Each motor driver of a walking frame lives in a splash-proof box on a leg link, and this is the base of that box, 40 a year. From the middle of the link's flat face, x across and y along, the link has M4 threads at (11, 28) and (-11, -28) mm and a row of M6 screw tips down its middle that may stand 0.5 mm proud, anywhere from y 56 to -62 as the leg's length is set; the circuit board, 65 x 123 mm, has four 3.2 mm holes at x ±28.5, y -57 and 41, and a plug under one end reaches 5 mm below it and leaves over the base's edge. A deep lid, 68 x 126 mm inside with 2 mm walls, slides over the base and is screwed from its long sides at y -52, 0 and 52, 8 mm above the link, and a 2.5 mm sponge cord is to seal the two.

Pilots in the sides and a groove round the outside would need slides in a mould. At 40 a year, PA12 printed from powder gives them without a tool.

The base is 67.6 x 125.6 mm, which leaves 0.2 mm to the lid on every side. Its floor is 3 mm thick and its rim 6 mm high. A groove 1.5 mm deep round the rim leaves the cord 1.7 mm of room, so 2.5 mm of sponge is squeezed by 32 %.

Four 7 mm posts lift the board to 13 mm. The plug beneath it then passes about 2 mm above the rim. Their 2.3 mm pilots take tapping screws.

Six lugs inside the rim, 8.5 mm deep, give the lid's side screws something to bite in, with 1.7 mm pilots.

A channel 8 mm wide and 1 mm deep under the floor clears the M6 tips as far as y ±59.3 mm. If it ended there, a tip at y -62 would stand under the end of the rim and could lift the base by 0.5 mm, so the channel runs on out of the lower end. It can't do so at its full depth, as the cord's groove starts 1.3 mm up. There it is 0.7 mm deep, which clears the tip by 0.2 mm and leaves 0.6 mm of nylon under the cord, enough to keep a sponge in its groove.

That tip reaches y -65, so it also stands under the lid's end wall, which comes down to the link. The lid's designer is asked for a notch 8 mm wide and 1 mm high in the foot of that wall. The cord seals above it. Until the lid has that notch, the tip can hold it up by 0.5 mm, so a screw that goes there must first have its tip ground flush with the link.

The part in CadQuery (millimetres):

```python
"""Joint box. The base, over which the deep lid goes."""

import cadquery as cq

ON_BASE = (True, True, False)
CLEAR = {2: 2.4, 3: 3.4, 4: 4.5, 5: 5.5, 6: 6.6}  # ISO 273
PRINT_PLAY = 0.4


def grid(xs, ys):
    return [(x, y) for x in xs for y in ys]


BOX_SCREWS = [(11, 28), (-11, -28)]
BOX_W = 72
BOX_L = 130
BOX_WALL = 2
BOX_FLOOR = 3
BOX_R = 5
LID_SCREWS, LID_SCREW_Z, LID_LUG_L = (-52, 0, 52), 8, 8.5  # along both sides, next to the link
BOX_RIM_H = 6
BOX_RIM_W = 3.5
CORD_GLAND = 1.7
CORD_GROOVE_W = 3.4
DRIVER_Z = 13
DRIVER_SCREWS, BOSS_D = grid((-28.5, 28.5), (-57, 41)), 7
TAPPING_PILOT, SMALL_PILOT = 2.3, 1.7  # for 2.9 and 2.2 screws in nylon


def box_block(inset, z, height):
    """The box's outline, moved in by inset, as a block that stands on z."""
    return (
        cq.Workplane("XY", origin=(0, 0, z))
        .rect(BOX_W - 2 * inset, BOX_L - 2 * inset)
        .extrude(height)
        .edges("|Z")
        .fillet(max(BOX_R - inset, 1))
    )


inset = BOX_WALL + PRINT_PLAY / 2
box = box_block(inset, 0, BOX_RIM_H).faces(">Z").edges().chamfer(0.4)
box = box.cut(box_block(inset + BOX_RIM_W, BOX_FLOOR, BOX_RIM_H))

bosses = cq.Workplane("XY").pushPoints(DRIVER_SCREWS).circle(BOSS_D / 2).extrude(DRIVER_Z)
lug_x = BOX_W / 2 - inset - LID_LUG_L / 2
lugs = (
    cq.Workplane("XY")
    .pushPoints(grid((-lug_x, lug_x), LID_SCREWS))
    .box(LID_LUG_L, 6, LID_SCREW_Z + 2.8, centered=ON_BASE)
)
box = box.union(bosses).union(lugs)

# the cord's groove
groove_z = BOX_RIM_H / 2 - CORD_GROOVE_W / 2
groove = box_block(0, groove_z, CORD_GROOVE_W).cut(
    box_block(BOX_WALL + CORD_GLAND, groove_z, CORD_GROOVE_W)
)
box = box.cut(groove)

# clears the tips of the link's lock screws
box = box.cut(cq.Workplane("XY").box(8, BOX_L - 2 * (inset + BOX_RIM_W), 1, centered=ON_BASE))
# runs on out of the lower end for a tip at y -62, shallower under the cord's groove
box = box.cut(cq.Workplane("XY", origin=(0, -BOX_L / 2, 0)).box(8, 20, 0.7, centered=ON_BASE))

driver_pilots = (
    cq.Workplane("XY", origin=(0, 0, DRIVER_Z))
    .pushPoints(DRIVER_SCREWS)
    .circle(TAPPING_PILOT / 2)
    .extrude(-10)
)
lid_pilots = (
    cq.Workplane("YZ")
    .pushPoints([(y, LID_SCREW_Z) for y in LID_SCREWS])
    .circle(SMALL_PILOT / 2)
    .extrude(BOX_W / 2, both=True)
)
box_holes = cq.Workplane("XY").pushPoints(BOX_SCREWS).circle(CLEAR[4] / 2).extrude(BOX_FLOOR)

result = box.cut(driver_pilots).cut(lid_pilots).cut(box_holes)
```
